Front cover of a wire feeder, which also carries its control box and coolant couplings. Origin: the frame's front uprights (x rearward), the feeder's middle (y), the shelf (z).

The frame is a 16 mm steel tube with uprights at y ±84. At z 236 they bend, on a 30 mm centreline radius, into a slope that rises rearward at 24°. A spool wall, at y 50 to 55, ends level with the tube's outer side.

Through the front pass:
- the torch connector's 16 mm neck, at y −40, z 119, which is at welding voltage and needs 8 mm of insulation all round; the connector's 33 mm threaded end goes through first, from behind;
- two M12 bulkhead couplings, at (−40, 176) and (−5, 75).

The 0.4 kg control box hangs under the slope by two M4 screws at y 4, 45 and 125 mm up from the bend point, and reaches to 140. Spatter and hose tugs are normal. One per station, 100 a year.

The tube already has the right shape, so the hood is one sheet wrapped over it. I use 1.5 mm DC01, laser-cut and bent once, to a 38 mm inner radius. That is the tube's 30 mm plus its own 8 mm half-thickness, so the sheet lies on the tube through the bend.

It is 168 mm wide, which puts its edges on the tubes' centrelines. There each edge leaves a groove for the weld, and the tubes stiffen the thin sheet against hose tugs. The spool wall is welded under it too.

The front reaches down to z 51. The slope runs 222 mm, past the control box's end at 140.

The live connector gets a 36 mm hole, which its 33 mm end can pass. Round a 16 mm neck that leaves 10 mm, which a rubber grommet fills. The couplings have 12.5 mm holes, and the control box 4.5 mm ones. Hood and frame are powder-coated together. The coat, 0.06 to 0.1 mm thick, takes 0.12 to 0.2 mm off a hole's diameter. At 12.2 mm that could use up all the 0.2 mm of play round the couplings' M12 threads, and they could jam. At 12.5 mm, 0.3 to 0.38 mm is left.

The part in CadQuery (millimetres):

```python
"""Feeder hood."""

import math
import cadquery as cq

FEEDER_W = 190
FEEDER_FLOOR = 40
FEEDER_T = 3
HOOP_D = 16
HOOP_R = 30
HOOP_KNEE = 236
HOOP_SLOPE = 24
HOOP_Y, HOOP_Z = FEEDER_W / 2 - FEEDER_T - HOOP_D / 2, FEEDER_FLOOR - FEEDER_T - HOOP_D / 2
HOOD_T = 1.5
HOOD_RUN = 222
WIRE_Y = -40
WIRE_Z = 119
COUPLINGS = ((-40, 176), (-5, 75))  # coolant couplings in the hood, y and z

HOOD_OUT = HOOP_D / 2 + HOOD_T
HOOD_IN = HOOP_D / 2
HOOD_HOLE = 36
CONTROL_SCREWS = [(x, 4) for x in (45, 125)]
CONTROL_SKIN = 0.001  # left under the control screws' holes

COS, SIN = math.cos(math.radians(HOOP_SLOPE)), math.sin(math.radians(HOOP_SLOPE))
SLOPE = cq.Plane(origin=(0, 0, HOOP_KNEE), xDir=(COS, 0, SIN), normal=(-SIN, 0, COS))


def on_slope(run, out):
    """The x and z of a point along the slope and out from it."""
    return run * COS - out * SIN, HOOP_KNEE + run * SIN + out * COS


bend = HOOP_R * math.tan(math.radians(45 - HOOP_SLOPE / 2))  # from the knee to where the bend begins
bottom = HOOP_Z + 22

hood = (
    cq.Workplane("XZ")
    .moveTo(-HOOD_OUT, bottom)
    .lineTo(-HOOD_OUT, HOOP_KNEE - bend)
    .tangentArcPoint(on_slope(bend, HOOD_OUT), relative=False)
    .lineTo(*on_slope(HOOD_RUN, HOOD_OUT))
    .lineTo(*on_slope(HOOD_RUN, HOOD_IN))
    .lineTo(*on_slope(bend, HOOD_IN))
    .tangentArcPoint((-HOOD_IN, HOOP_KNEE - bend), relative=False)
    .lineTo(-HOOD_IN, bottom)
    .close()
    .extrude(HOOP_Y, both=True)
)

hood = (
    hood.copyWorkplane(cq.Workplane("YZ"))
    .pushPoints([(WIRE_Y, WIRE_Z)])
    .hole(HOOD_HOLE)
    .pushPoints(COUPLINGS)
    .hole(12.5)  # 12.5 leaves the M12 couplings play under the powder coat
)

hood = (
    hood.copyWorkplane(cq.Workplane(SLOPE).workplane(offset=HOOD_OUT))
    .pushPoints(CONTROL_SCREWS)
    .hole(4.5, HOOD_T - CONTROL_SKIN)
)

result = hood
```
